- Closes a floor robot's body under a removable lid.
- Datum: floor, midway between the wheels; x left, y rear, z up.
- Body: edge seat at z 78.8; rear rim radius 172.6, but 171.5 at its two front ends, up to y 24.4. Six posts, tops z 70, at (±120.5, −94), (±137, 83), (±53, 151), screwed from below.
- Bumper: stops against the front edge, radius 167, after 3.5 of travel; two ribs at x ±72, 2.6 thick, then reach in to y −147.6 at the edge's height and, below z 78.6, to y −139.2.
- Dust bin well: x ±82, y −76 to 32, with notches to x ±85.2 from y −31.5 to −12.5 for the hooks of the bin's lid.
- Lidar: 56 across at (0, 72), with an arm to x 63; screwed on, as is its guard.
- Button: 29 across at (0, −150), held from below with its circuit board.
- Rods: 5 across at (±75, 135), ending at z 75; springs round them push up with at most 6 N each.
- Motors: 24.4 across at (±26, 146), rising to z 82.
- Lid: underside z 86.8; four 6 × 3 magnets at (±108, −102), (±116, 104).
- Fingers reach under the lid at the tail and to a switch at (51, −85.5).
- Drop switches: at (±133, −52), tops z 63.9, in pockets open at the top; kept in from above.
- 50,000 yearly.

So many units meet here that one moulding replaces a set of brackets. ABS is stiff enough for the small spring loads, and injection moulding forms every seat at once.

The plate is 2.2 mm thick, from z 78.8 to 81. The motors rise to z 82, through that level, so two hollow domes clear them by 0.4 mm; the domes end at 84.4, still under the lid. Raising the whole plate would cost height everywhere.

Sockets reach down to z 70 and hold the top 5 mm of each rod with 0.2 mm of play. Six bosses also meet the posts at z 70. Their screws come up from below, so they need no room on top.

The front edge follows the 167 mm radius and takes the bumper's knock in the plane of the plate, where it is stiffest. Dishes sunk to z 74.6 make room for a fingertip at the tail and at the switch.

The part in CadQuery (millimetres):

```python
"""Deck."""

from math import acos, copysign, cos, degrees, radians, sin, sqrt, tan
import cadquery as cq

DRAFT, SHUT_OFF = 0.6, 4  # lean of walls, and of edges along which the mould's halves shut on each other
PLAY = 0.2
GLUED = 0.12
SCREW_HOLES = {2.2: (1.7, 2.5, 5), 2.9: (2.3, 3.2, 6), 3.5: (2.8, 3.9, 7.2)}  # tapping screw: pilot, clearance, boss
WALL = 2.2
BODY_R = 175
FRAME_R = 167
DECK_Z = 78.8
DECK_TOP = DECK_Z + WALL
SEAM_Y = 18
SEAM_GAP = 4
TURRET = (0, 72)
BUTTON = (0, -150)
BUTTON_D = 29
NOTCH_HALF, NOTCH_Y, DISH_Z = 14, 159.5, 74.6  # at the tail, for a finger under the lid
MODULE = 0.7
PINION = 12
BIG = 45
WELL_X = 84.5
WELL_Y = (-77.8, 34.2)
DROP_SWITCH = (133, -52)
BIN_HOOK_Y = -22
MOP = (63, 99)
MOP_TURN = 52
ROD = (75, 135)
ROD_D = 5
ROD_SOCKET_Z = 70
BOARD_T = 1.6
MAIN_SWITCH = (51, -85.5)
SLIDER_TRAVEL = 2
KEY_BOARD_Z = 69.9
KEY_SCREWS = [(21, -150), (-21, -150)]
DECK_POSTS, POST_TOP = [(120.5, -94), (137, 83), (53, 151)], 70
LID_MAGNETS, MAGNET = [(108, -102), (116, 104)], (6, 3)
SWITCH = (12.8, 6, 6.5)
PUSHER_X = 72
LIDAR_D = 56
LIDAR_EARS = (33, (75, 180, 305))
GUARD_EARS = (46, (90, 212, 328))


def polar(r, angle, about=(0, 0)):
    return about[0] + r * cos(radians(angle)), about[1] + r * sin(radians(angle))


def both(*spots):
    """The spots and their mirror images across x = 0."""
    return [(side * x, *rest) for x, *rest in spots for side in (1, -1)]


def spread(z, lean=DRAFT):
    """How far a drafted wall moves over a height."""
    return z * tan(radians(lean))


def tile(w, h, at, r, z0, z1, lean=0):
    """A block with rounded corners, drawn at z0 and carried to z1; it narrows by the lean on the way."""
    outline = cq.Sketch().rect(w, h).vertices().fillet(r)
    return cq.Workplane("XY", origin=(*at, z0)).placeSketch(outline).extrude(z1 - z0, taper=lean)


def turned(*profile, spots=((0, 0),)):
    """The solid of a profile of (radius, z) corners, at each of the spots."""
    solid = cq.Workplane("XZ").polyline(profile).close().revolve(360, (0, 0), (0, 1)).val()
    return cq.Workplane("XY").pushPoints(spots).eachpoint(lambda loc: solid.moved(loc))


def posts(spots, d, z0, z1, lean=DRAFT):
    return turned((0, z0), (d / 2, z0), (d / 2 - spread(abs(z1 - z0), lean), z1), (0, z1), spots=spots)


def bores(spots, d, mouth, floor, lead=0.4):
    """Blind holes with a lead-in chamfer."""
    way = copysign(1, floor - mouth)
    return turned((0, mouth), (d / 2 + lead, mouth), (d / 2, mouth + way * lead), (d / 2, floor), (0, floor), spots=spots)


def pilots(spots, screw, mouth, floor):
    """Pilot holes for tapping screws, drafted; a deep one goes on as a core."""
    d, way = SCREW_HOLES[screw][0], copysign(1, floor - mouth)
    depth = min(abs(floor - mouth), 8 * d)
    grip = min(depth - 0.1, 3 * screw)
    return turned(
        (0, mouth),
        (d / 2 + 0.3, mouth),
        (d / 2 + spread(grip / 2, 0.7), mouth + way * 0.4),
        (d / 2 - spread(depth - grip / 2, 0.7), mouth + way * depth),
        (0, mouth + way * depth),
        spots=spots,
    )


DROP_SWITCH_Z = 57.4
REAR_START = SEAM_Y + SEAM_GAP
LIDAR_SCREWS, GUARD_SCREWS = ([polar(r, turn, TURRET) for turn in turns] for r, turns in (LIDAR_EARS, GUARD_EARS))
MOP_MOTORS = both(polar(3 * MODULE * (BIG + PINION) / 2, 180 - MOP_TURN, MOP))

magnets, key_top = both(*LID_MAGNETS), KEY_BOARD_Z + BOARD_T

# under the lid: two half discs that meet at seam_y
rear_r, seam_y = BODY_R - 3.9, REAR_START + 0.3
a, b = sqrt(FRAME_R**2 - seam_y**2), sqrt(rear_r**2 - seam_y**2)
deck = (
    cq.Workplane("XY", origin=(0, 0, DECK_Z))
    .moveTo(-a, seam_y)
    .threePointArc((0, -FRAME_R), (a, seam_y))
    .lineTo(b, seam_y)
    .threePointArc((0, rear_r), (-b, seam_y))
    .close()
    .extrude(WALL)
)

# ribs
ribs = (
    cq.Workplane("XY", origin=(0, 0, DECK_Z))
    .pushPoints(both(*[(137, y + 0.8) for y in (-60, 78)]))
    .rect(66, 1.6)
    .extrude(-2)
    .intersect(cq.Workplane("XY", origin=(0, 0, DECK_Z)).circle(FRAME_R - 6).extrude(-2))
)
deck = deck.union(ribs)


def dishes(grow, z0, z1, lean):
    """For a finger under the lid, and on the main switch."""
    y0 = NOTCH_Y - grow
    notch = tile(2 * (NOTCH_HALF + grow), 190 - y0, (0, (y0 + 190) / 2), 5 + grow, z0, z1, lean)
    return notch, tile(24 + 2 * grow, 10 + 2 * grow, MAIN_SWITCH, 3 + grow, z0, z1, lean)


notch, switch_dish = dishes(2, DECK_Z, DISH_Z - 2, DRAFT)
notch = notch.intersect(posts([(0, 0)], 2 * rear_r, DECK_Z, DISH_Z - 2))
deck = deck.union(notch).union(switch_dish)
for dish in dishes(0, DECK_TOP, DISH_Z, SHUT_OFF):
    deck = deck.cut(dish)
deck = deck.cut(
    cq.Workplane("XY", origin=(*MAIN_SWITCH, DISH_Z - 2)).rect(SLIDER_TRAVEL + 3.2, 3.2).extrude(2)
)

# domes over the mops' motors
deck = deck.union(
    turned((0, DECK_TOP), (16.5, DECK_TOP), (15, DECK_TOP + 3.4), (0, DECK_TOP + 3.4), spots=MOP_MOTORS)
).cut(
    turned((0, DECK_Z), (14.5, DECK_Z), (13.5, DECK_TOP + 1.4), (0, DECK_TOP + 1.4), spots=MOP_MOTORS)
)

# magnets and rods
deck = (
    deck.union(posts(magnets, MAGNET[0] + 3.6, DECK_Z, DECK_TOP - MAGNET[1] - 1.5))
    .cut(bores(magnets, MAGNET[0] + GLUED, DECK_TOP, DECK_TOP - MAGNET[1], 0.3))
    .union(posts(both(ROD), 9.5, DECK_Z, ROD_SOCKET_Z))
    .cut(bores(both(ROD), ROD_D + PLAY, ROD_SOCKET_Z, DECK_Z))
)

# screw bosses
for spots, screw, tip in ((both(*DECK_POSTS), 2.9, POST_TOP), (KEY_SCREWS, 2.2, key_top)):
    deck = deck.union(posts(spots, SCREW_HOLES[screw][2], tip, DECK_Z + 0.3, -DRAFT))
    deck = deck.cut(pilots(spots, screw, tip, DECK_Z + 0.5))

# they keep the drop switches in their pockets
deck = deck.union(
    posts(both((DROP_SWITCH[0], DROP_SWITCH[1] + 4.6)), 3.2, DECK_Z, DROP_SWITCH_Z + SWITCH[2] + 0.1, 1)
)

# screws of the lidar and its guard
deck = deck.union(posts(LIDAR_SCREWS + GUARD_SCREWS, 5, DECK_Z, DECK_TOP - 6.5)).cut(
    pilots(LIDAR_SCREWS + GUARD_SCREWS, 2.2, DECK_TOP, DECK_TOP - 5.4)
)

# openings: the well with its bin hook notches, the lidar, the button and the pushers
low, through = DECK_Z - 3, WALL + 3
inset = 2.2
well = tile(
    2 * (WELL_X - inset),
    WELL_Y[1] - WELL_Y[0] - 2 * inset,
    (0, (WELL_Y[0] + WELL_Y[1]) / 2),
    7 - inset,
    low,
    DECK_TOP,
)
bin_hook_notches = (
    cq.Workplane("XY", origin=(0, 0, low))
    .pushPoints(both((WELL_X - 3.3 + 1, BIN_HOOK_Y)))
    .rect(6, 19)
    .extrude(through)
)

big_r, small_r, small = LIDAR_D / 2 + 0.5, 13.5, (TURRET[0] + 50, TURRET[1])
tangent = degrees(acos((big_r - small_r) / 50))
lidar = (
    cq.Workplane("XY", origin=(0, 0, low))
    .moveTo(*polar(big_r, tangent, TURRET))
    .threePointArc(polar(big_r, 180, TURRET), polar(big_r, -tangent, TURRET))
    .lineTo(*polar(small_r, -tangent, small))
    .threePointArc(polar(small_r, 0, small), polar(small_r, tangent, small))
    .close()
    .extrude(through)
)
button = cq.Workplane("XY", origin=(*BUTTON, low)).circle((BUTTON_D + 0.5) / 2).extrude(through)
pushers = (
    cq.Workplane("XY", origin=(0, 0, low))
    .pushPoints(both((PUSHER_X, (-170 - 147.5) / 2)))
    .rect(4, 22.5)
    .extrude(through)
)
deck = deck.cut(well).cut(bin_hook_notches).cut(lidar).cut(button).cut(pushers)

result = deck
```
